A balancing machine's spindle has a keyed hub at each end: a belt pulley and a drive flange. This part keeps a hub against its shoulder, and one design must serve both ends. That makes 60 a year.

- Shaft end: 35 mm across, with an 8.5 mm centre hole that must stay. It may be tapped 15 mm deep.
- The hub's face stands 2 mm past the shaft's end at the pulley and 1 mm at the flange. Its keyway reaches 20.8 mm from the axis.
- At the flange, the part lies in a recess 47 mm across and 10 mm deep. The joint shaft's spigot fills the outer 2.5 mm of it.
- The key carries the torque, but the drive brakes hard and often, and nothing may work loose.
- Axial pull on the flange: up to 200 N, from a propeller's thrust.

The obvious choice is a washer with one screw on the axis, but each time the drive brakes, the hub could drag the washer round and undo that screw. This disc is held by two M6 screws, 21 mm apart. Off the axis, they lock it to the shaft, and they leave the centre hole free between them.

The flange's recess sets the outside. At 45 mm the disc has 1 mm of room all round, and it still covers the keyway. At 7 mm thick it stays 0.5 mm clear of the joint shaft's spigot. The screws are countersunk, since no head could stand out there.

Both hubs stand past the shaft's end, so the disc bears on the hub and draws it home. The propeller's 200 N puts 100 N on each screw.

The disc is turned from C45 bar, with its outer edge chamfered by 1 mm, and the screw holes are drilled and countersunk.

CAD program (CadQuery, mm):

```python
"""Hub retainer."""

import cadquery as cq

BOTH = (-1, 1)
CLEAR = {3: 3.4, 4: 4.5, 5: 5.5, 6: 6.6, 8: 9, 10: 11, 12: 13.5, 16: 17.5, 20: 22}  # clearance holes, ISO 273
M6_SINK = 13.5  # countersink for ISO 10642
RETAINER_PCD = 21
END_WASHER = (45, 7)
RETAINER_SCREWS = [(0, s * RETAINER_PCD / 2) for s in BOTH]

retainer = (
    cq.Workplane("XY")
    .circle(END_WASHER[0] / 2)
    .extrude(END_WASHER[1])
    .faces(">Z")
    .edges()
    .chamfer(1)
    .faces(">Z")
    .workplane(origin=(0, 0, 0))
    .pushPoints(RETAINER_SCREWS)
    .cskHole(CLEAR[6], M6_SINK, 90)
)

result = retainer
```
